The front window of a small underwater vehicle must be held on the hull's end ring by a part that also carries the front of the runners; 300 are needed a year, for sea water down to 152 m, where the sea presses the window inward. Measured from the hull axis and the ring's flat face (98 mm across), the window is an acrylic dome of 93 mm with a flange 95.8 mm across and 5 mm thick on that face, and two M4 tie rods running aft stand opposite each other at 54.5 mm, the upper one to starboard, 33 degrees above level, each pulling up to 850 N. The runner bracket, flush with the ring's face, is 40 mm wide, reaches from 49.5 to 60.5 mm below the axis and takes two M4 screws 53 mm down and 15 mm apart, while a camera pivoting 4 mm inside the face must see past at 70 degrees up and down.

The part has to trap a plastic flange without squeezing it. I mill it from 8 mm aluminium plate and anodise it against the sea. The recess is 96.1 mm wide and 5.1 mm deep, 0.1 mm more than the flange, so the plate seats on the ring and the rods' pull stays in metal. The 2.9 mm lip left in front has a 93.4 mm opening and overlaps the flange by 1.2 mm.

A line of sight at 70 degrees reaches the opening's edge 17 mm ahead of the pivot, which is 13 mm ahead of the ring. The 8 mm plate stays clear of it.

Each rod pulls 5.5 mm outside the ring's edge. That is 850 × 5.5 = 4.7 N m on a lug root about 37 mm wide and 8 mm thick, or 12 MPa. The rim is the weak spot: its two halves carry that moment on past the recess, 2.3 N m each, through a wall 2.95 mm wide and 8 mm thick. Beside the lugs this is 2.0 N m of twist, 107 MPa of shear, and 1.3 N m of bending, 41 MPa, together about 190 MPa without counting the lip. 6061-T6 plate yields at about 240 MPa, so it holds, but the rods must not be tightened beyond 850 N. The lugs run into the disc on tangent flanks. A 50 mm tab below covers the bracket and has two 4.3 mm holes for its screws.

The part in CadQuery (millimetres):

```python
"""Front retainer. The origin lies on the hull's axis, in the ring's flat face; x points to port, y up and z forward."""

from math import acos, cos, degrees, radians, sin
import cadquery as cq

RING_Y = 8
DOME_R = 46.5
DOME_FLANGE_D = 95.8
DOME_FLANGE_T = 5
RETAINER_D = 102
RETAINER_T = RING_Y  # it seats on the ring, so that the rods, tightened to 0.6 N m, do not load the acrylic
RETAINER_RECESS = (DOME_FLANGE_D + 0.3, DOME_FLANGE_T + 0.1)
RETAINER_BEVEL = 0.6  # round the outer face
LUG_R = 54.5
LUG_ANGLE = 147
EAR_TIP_R = 5.5
TAB_W = 50
TAB_H = -60.5
TAB_SCREW_X = 7.5
TAB_SCREW_H = -53
SIDES = (1, -1)


def polar(radius, angle):
    return radius * cos(radians(angle)), radius * sin(radians(angle))


def eared_outline(diameter, reach, angle):
    """A disc with two opposite ears on tangent flanks."""
    spread = degrees(acos((diameter / 2 - EAR_TIP_R) / reach))
    outline = cq.Workplane("XY").moveTo(*polar(diameter / 2, angle - spread))
    for a in (angle, angle + 180):
        ear = [cq.Vector(polar(reach, a)) + cq.Vector(polar(EAR_TIP_R, a + turn)) for turn in (-spread, 0, spread)]
        outline = (
            outline.lineTo(ear[0].x, ear[0].y)
            .threePointArc(ear[1], ear[2])
            .lineTo(*polar(diameter / 2, a + spread))
            .threePointArc(polar(diameter / 2, a + 90), polar(diameter / 2, a + 180 - spread))
        )
    return outline.close()


tab = (
    cq.Workplane("XY")
    .polyline([(-TAB_W / 2, TAB_H), (TAB_W / 2, TAB_H), (TAB_W / 2 - 5, TAB_H + 20), (5 - TAB_W / 2, TAB_H + 20)])
    .close()
    .extrude(RETAINER_T)
)

# the tab's roots, then its outer corners
retainer = (
    eared_outline(RETAINER_D, LUG_R, LUG_ANGLE)
    .extrude(RETAINER_T)
    .union(tab)
    .edges("|Z")
    .edges(cq.selectors.BoxSelector((-TAB_W / 2, TAB_H + 1, -1), (TAB_W / 2, TAB_H + 20, RETAINER_T + 1)))
    .fillet(6)
    .edges("|Z and <Y")
    .fillet(1.5)
    .faces(">Z")
    .edges()
    .chamfer(RETAINER_BEVEL)
)

bore = cq.Workplane("XY").circle(DOME_R + 0.2).extrude(RETAINER_T)
recess = cq.Workplane("XY").circle(RETAINER_RECESS[0] / 2).extrude(RETAINER_RECESS[1])
screws = (
    cq.Workplane("XY")
    .pushPoints([polar(LUG_R, LUG_ANGLE), polar(-LUG_R, LUG_ANGLE), *[(side * TAB_SCREW_X, TAB_SCREW_H) for side in SIDES]])
    .circle(4.3 / 2)
    .extrude(RETAINER_T)
)

result = retainer.cut(bore).cut(recess).cut(screws)
```
